This is the soft inner layer of a wheelchair's backrest, the one the sitter leans on. It is sewn to a flexible plastic stiffener, which will be cut to your outline.

The datum is the line through the backrest's two pivots. The stiffener's inner face starts 26 mm from it, runs straight for 54 mm on each side, and then makes a half circle of 224.8 mm radius. On each straight, rivets with 12 mm washers sit on the stiffener at 46 and 70 mm from the pivots. The arms behind the straights are 30 mm high. A sitter of up to 90 kg leans back with about 400 N. The whole backrest also swings over half a turn, and when the chair folds its ends come from 450 mm to about 130 mm apart. 3,000 a year.

It must bend every time the chair folds, so it is padded cloth, 3 mm thick, cut flat and sewn; the stiffener behind it takes the pull. Laid flat it is about 810 mm long: two 54 mm straights and the half circle.

The height follows the load. At the ends it is 34 mm, just enough to cover the 30 mm arms. Toward the middle it grows smoothly to 222 mm, 95 on one side of the pivots' line and 127 on the other, where the back rests. Over a patch 300 mm wide, where it is about 200 mm high on average, 400 N is then only 400 / (200 × 300) = 0.007 MPa.

Four 12.5 mm holes go round the rivets' washers. The washers can so clamp the stiffener directly, without soft cloth under them that would settle and loosen the rivets.

The model, in FreeCAD:

```python
"""Back band. About the pivots' axis: a half circle between two straight ends, deepest in the middle.
Padded cloth and cover are sewn on a stiffener, which keeps the band level and takes the rivets. The hem round their edges and the flap over the rivets are left off"""

from math import cos, degrees, radians, sin

import FreeCAD as App
import Part
from FreeCAD import Vector

SIDE = 255
CLAMP_HALF = 16.7
BACK_ARM_Y = CLAMP_HALF + 1
BACK_ARM_T = 10
BACK_RIVETS = (-46, -70)
BAND_START = 26
BAND_STRAIGHT = 54
BAND_LAYERS = {"cover": (0, 1, 4.1), "stiffener": (1, 1.5, 4.1), "pad": (2.5, 3, 12.5)}  # depth below the outer face, thickness, holes at the rivets
BAND_EDGES = ((0, -16, 18), (0.07, -19, 24), (0.16, -23, 27), (0.3, -33, 38), (0.45, -48, 64), (0.62, -69, 94), (0.8, -86, 117), (1, -95, 127))  # share of the way to the middle, lower edge, upper edge


def toward(point, angle, length):
    return point[0] + length * cos(radians(angle)), point[1] + length * sin(radians(angle))


def band_edges(share):
    """Lower and upper edge, from -1 at one end of the band to 1 at the other."""
    rows = [Vector(f - 1, low, high) for f, low, high in BAND_EDGES]
    rows += [Vector(-r.x, r.y, r.z) for r in rows[-2::-1]]
    curve = Part.BSplineCurve()
    curve.interpolate(Points=rows, Parameters=[r.x for r in rows])
    point = curve.value(share)
    return point.y, point.z


def band_sizes(layer):
    """Radius, half the length, thickness and holes."""
    below, thickness, hole_d = BAND_LAYERS[layer]
    radius = SIDE - BACK_ARM_Y - BACK_ARM_T - below - thickness / 2
    return radius, BAND_STRAIGHT + radians(90) * radius, thickness, hole_d


layer = "pad"

radius, half, thickness, hole_d = band_sizes(layer)
arc = half - BAND_STRAIGHT

parts = []
for ways in ([-half + BAND_STRAIGHT * k / 4 for k in range(5)], [arc * k / 12 for k in range(-12, 13)], [arc + BAND_STRAIGHT * k / 4 for k in range(5)]):
    sections = []
    for way in ways:
        turn = 180 - degrees(max(-arc, min(arc, way)) / radius)
        centre = (max(abs(way) - arc, 0) - BAND_START - BAND_STRAIGHT, 0)
        inner = toward(centre, turn, radius - thickness / 2)
        outer = toward(centre, turn, radius + thickness / 2)
        low, high = band_edges(way / half)
        corners = [Vector(*inner, low), Vector(*outer, low), Vector(*outer, high), Vector(*inner, high)]
        sections.append(Part.makePolygon(corners + corners[:1]))
    parts.append(Part.makeLoft(sections, True, False, False, 8))  # solid, smooth, open, highest degree
band = parts[0].fuse(parts[1]).fuse(parts[2])

rivet_holes = [
    Part.makeCylinder(hole_d / 2, 2 * SIDE, Vector(x, -SIDE, 0), Vector(0, 1, 0))
    for x in BACK_RIVETS
]

result = band.cut(rivet_holes)
Part.show(result)
```
